Upper half of a cable plug's housing, closed last over the working parts. Datum: cage stop x = 0, nose positive; underside z = 0; centre plane y = 0; mm.

- Section in cage: 13.55 wide, top z 8.55.
- Lower half: meets at z 4.1; hood from x 37.2, inner face z 7.55; two 1.8 posts at (5.8, ±4.3) above shoulders at z 6.5.
- Shielding band: x 3.3 to 8.3, inside 12.95 wide, top z 8.25.
- Springs: 1.5 diameter, upper ends z 7.05 at (-1.2, ±3.98).
- Lever: 11.1 wide, pivots 1.4 at x -5.9, z 4.1; flat back x -5.9, stop after 28°.
- Elastic block on the card: x 22 to 30.2, 9.2 wide, top z 5.55; press it 0.25.
- Core: 3.3 x 3.0, centre z 5.0.
- Latch: 11.2 wide, x -2.7 to 0.3, top z 5.6, rises 1.2.
- Card: 11 wide, x 20 to 35.5, top z 3.25, up to 0.1 higher.
- Pull tab: bead 1.8 at x -3.5, z 8.9, 8.2 wide; strap runs back over this half, 9.2 wide at its barbs.
- Label: 18.2 x 9.9, 0.1 thick, sunk in the top round x 24.6.
- Braid: 0.15 thick, clamped to 6.3 bore round z 4.1, x -16.3 to -11.9, pull 90 N.
- Conductive; 400,000 yearly.

This half closes the box and positions what lies inside, so it is a zinc die casting, nickel over copper, parted at z = 4.1 like its mate. All its rooms open downward and draw with one core.

It is held at three places. A tongue 9 mm wide and 0.8 thick hooks under the hood. The posts enter 1.9 mm holes, countersunk so that their flared heads end flush under the shielding band. At the rear, half a tube 6 mm across takes the clamped braid.

The ceiling drops to z = 7.05 over the springs, where pointed spigots find their bores. Two pads reach down to z = 5.3 and squeeze the elastic block by 0.25 mm. A bulkhead 1.2 mm thick closes on the core and shuts the card's room off from the lever's window. The window's rear edge, near x = -7.9 at z = 7.8, stops the lever at 28°.

The model, in FreeCAD:

```python
"""Top shell."""

import math

import FreeCAD as App
import Part
from FreeCAD import Vector

WIDTH, HEIGHT, LENGTH = 13.55, 8.55, 47.5
HOOD_X = LENGTH - 10.4
SEAM, DRAFT, EDGE_R = 4.1, 1, 0.3
BLOCK_X = -10
BLOCK_W = 13.95
BLOCK_TOP = 9.1
WAIST_L, WAIST_STEP = 8.4, 0.3  # seat of the EMI spring
WAIST_W = WIDTH - 2 * WAIST_STEP
WAIST_TOP = HEIGHT - WAIST_STEP
TOP_END = HOOD_X - 0.15
WINDOW_X, POCKET_Z = -3.3, 7.8  # the window's front and rear edges bound the lever's swing
RECESS_X, RECESS_W = -1.8, 8.7
WALL, ROOM_X, ROOM_W, ROOM_R = 1, -7.95, 11.5, 0.3
ROOF = HEIGHT - WALL
SEAT_Z = 7.05
BULKHEAD_X0, BULKHEAD_X1 = 7.5, 8.7  # shuts the card's room off from latch and lever
TONGUE_L = 1.1
TONGUE_W = 9
TONGUE_T = 0.8
RIVET_X, RIVET_Y, RIVET_D, BOSS_D, BOSS_Z = 5.8, 4.3, 1.8, 2.6, 6.5
PILLAR_X = 4.3
RIVET_HOLE = 1.9
FLARE_D = 2.5
FLARE_H = 0.6
TAIL_X, TAIL_D, TAIL_BORE, TAIL_BARB = -18, 6, 4.2, 6.4  # the tube under the braid, half on each shell
TAIL = ((BLOCK_X - 0.5, TAIL_D), (TAIL_X + 1.2, TAIL_D), (TAIL_X + 1, TAIL_BARB), (TAIL_X + 0.6, TAIL_BARB), (TAIL_X, TAIL_D - 0.4))
PLAY = 0.1  # clearance a side
LATCH_X0 = -2.7
LATCH_X1 = 0.3
LATCH_W = 11.2
BASE_T = 1.1
CHANNEL_W = 4.7
LIFT = 1.2
SPRING_X = (LATCH_X0 + LATCH_X1) / 2
SPRING_Y = (LATCH_W + CHANNEL_W) / 4
SPIGOT_D = 1
SPIGOT_TIP = 0.3
SPIGOT_H = 1
PIVOT_X = -5.9
PIVOT_D = 1.4
CARD_Z = 2.25
CARD_T = 1
CARD_TOP = CARD_Z + CARD_T
RIB_L, RIB_W, RIB_Y, RIB_XS = 1.6, 0.8, 5.2, (20.8, 34)
RIB_Z = CARD_TOP + 0.1  # clears a card of 1.0 +0.1
POTTING_H = 2.3
CLAMP_X, CLAMP_W, SQUEEZE = 28.5, 2.3, 0.25  # the top shell presses the potting, and so the card on its ledges
PAIR_W = 2.8
PAIR_H = 1.5
FOIL_T = 0.1
CORE_W, CORE_H = 2 * PAIR_H + 3 * FOIL_T, PAIR_W + 2 * FOIL_T  # both pairs on edge, in the overall foil
CORE_Z = WALL + BASE_T + LIFT + 2 * PLAY + CORE_H / 2  # over the lifted latch
FILM_T = 0.1
LABEL_X = 24.6
LABEL_L = 18.2
LABEL_W = 9.9
LABEL_MARGIN = 0.35
SIDES = (1, -1)
RIVETS = [(RIVET_X, side * RIVET_Y) for side in SIDES]
SPRINGS = [(SPRING_X, side * SPRING_Y) for side in SIDES]


def pad(x0, x1, width, z0, z1, r=0, y=0):
    """A drafted block that narrows from z0 toward z1, where its edges are rounded by r."""
    height = abs(z1 - z0)
    inset = height * math.tan(math.radians(DRAFT))
    dx, dy = (x1 - x0) / 2, width / 2
    # The wedge narrows along its y axis, which is then turned up or down
    block = Part.makeWedge(-dx, 0, -dy, -dy + inset, -dx + inset, dx, height, dy, dy - inset, dx - inset)
    if r:
        edges = [e for e in block.Edges if all(abs(v.Y - height) < 1e-6 for v in e.Vertexes)]
        block = block.makeFillet(r, edges)
    block = block.rotated(Vector(0, 0, 0), Vector(1, 0, 0), 90 if z1 > z0 else -90)
    return block.translated(Vector((x0 + x1) / 2, y, z0))


def tail():
    """One shell's half of the tube that the braid is crimped on."""
    stations = [(BLOCK_X + 1, TAIL_D + 1), (BLOCK_X, TAIL_D + 1), *TAIL]
    points = [(stations[0][0], 0), *[(x, d / 2) for x, d in stations], (stations[-1][0], 0)]
    outline = Part.makePolygon([Vector(x, y, SEAM) for x, y in points + points[:1]])
    return Part.Face(outline).revolve(Vector(0, 0, SEAM), Vector(1, 0, 0), 180)


def cable_bore():
    """The cable's way in, half in each shell."""
    x0, x1 = TAIL_X - 1, ROOM_X + 0.5
    return Part.makeCylinder(TAIL_BORE / 2, x1 - x0, Vector(x0, 0, SEAM), Vector(1, 0, 0))


def pivot_bore():
    """The seats of the lever's pivots, half in each shell."""
    return Part.makeCylinder(PIVOT_D / 2 + PLAY, BLOCK_W + 2, Vector(PIVOT_X, BLOCK_W / 2 + 1, SEAM), Vector(0, -1, 0))


def core_channel():
    """The seat of the foil-wrapped core, in the bulkhead."""
    return pad(PIVOT_X, BULKHEAD_X1 + 1, CORE_W + PLAY / 2, SEAM - 1, CORE_Z + CORE_H / 2, ROOM_R)


def lever_window():
    return pad(ROOM_X, WINDOW_X, ROOM_W, SEAM, BLOCK_TOP)


def flare(x, y):
    """A rivet post's head, and the countersink that it fills."""
    return Part.makeCone(RIVET_D / 2, FLARE_D / 2, FLARE_H, Vector(x, y, WAIST_TOP - FLARE_H))


shell = (
    pad(BLOCK_X, 0, BLOCK_W, SEAM, BLOCK_TOP, EDGE_R)
    .fuse(pad(-1, WAIST_L + 1, WAIST_W, SEAM, WAIST_TOP, EDGE_R))
    .fuse(pad(WAIST_L, TOP_END, WIDTH, SEAM, HEIGHT, EDGE_R))
    .fuse(tail())
)

# Tongue that hooks under the hood
root, tip, top = TOP_END - 0.5, TOP_END + TONGUE_L, ROOF - PLAY / 2
points = [(root, SEAM), (TOP_END, SEAM), (TOP_END + 0.1, top - TONGUE_T - 0.4), (tip, top - TONGUE_T), (tip, top), (root, top)]
outline = Part.makePolygon([Vector(x, TONGUE_W / 2, z) for x, z in points + points[:1]])
tongue = Part.Face(outline).extrude(Vector(0, -TONGUE_W, 0))
shell = shell.fuse(tongue).removeSplitter()

# Rooms, lower over the latch and parted by the bulkhead
for x0, x1 in ((LATCH_X1 + 1, BULKHEAD_X0), (BULKHEAD_X1, TOP_END - WALL)):
    shell = shell.cut(pad(x0, x1, ROOM_W, SEAM, ROOF, ROOM_R))
shell = (
    shell.cut(pad(ROOM_X, LATCH_X1 + 2, ROOM_W, SEAM, SEAT_Z))
    .cut(cable_bore())
    .cut(pivot_bore())
    .cut(core_channel())
)

# Window for the lever, pocket for the tab, recesses for its bead and for the label
label_l, label_w, label_t = LABEL_L + 2 * LABEL_MARGIN, LABEL_W + 2 * LABEL_MARGIN, FILM_T + PLAY
label = Part.makeBox(label_l, label_w, label_t, Vector(LABEL_X - label_l / 2, -label_w / 2, HEIGHT - label_t))
label = label.makeFillet(0.5, [e for e in label.Edges if abs(e.Curve.Direction.z) > 0.9])
shell = (
    shell.cut(lever_window())
    .cut(pad(BLOCK_X - 1, PIVOT_X, ROOM_W - 0.2, BLOCK_TOP, POCKET_Z))
    .cut(pad(PIVOT_X, RECESS_X, RECESS_W, BLOCK_TOP, POCKET_Z))
    .cut(label)
    .removeSplitter()
)

# Ribs over the card, clamps on its potting, pointed spring spigots and rivet seats
for x in RIB_XS:
    for side in SIDES:
        shell = shell.fuse(pad(x - RIB_L / 2, x + RIB_L / 2, RIB_W + 0.4, ROOF, SEAM, y=side * (RIB_Y + 0.1)))
        shell = shell.fuse(pad(x - RIB_L / 2 + 0.1, x + RIB_L / 2 - 0.1, RIB_W, SEAM, RIB_Z, y=side * RIB_Y))
for side in SIDES:
    shell = shell.fuse(
        pad(CLAMP_X - RIB_L / 2, CLAMP_X + RIB_L / 2, CLAMP_W, ROOF, CARD_TOP + POTTING_H - SQUEEZE, y=side * (ROOM_W - CLAMP_W + 0.3) / 2)
    )
for x, y in SPRINGS:
    shell = shell.fuse(Part.makeCone(SPIGOT_TIP / 2, SPIGOT_D / 2, SPIGOT_H, Vector(x, y, SEAT_Z - SPIGOT_H)))
for x, y in RIVETS:
    shell = shell.fuse(pad(PILLAR_X, BULKHEAD_X0 + 0.3, BOSS_D + 0.6, ROOF, BOSS_Z + PLAY, y=y))
shell = shell.removeSplitter()
for x, y in RIVETS:
    shell = shell.cut(Part.makeCylinder(RIVET_HOLE / 2, BLOCK_TOP + 1, Vector(x, y, 0)))
    shell = shell.cut(flare(x, y))

result = shell.removeSplitter()
Part.show(result)
```
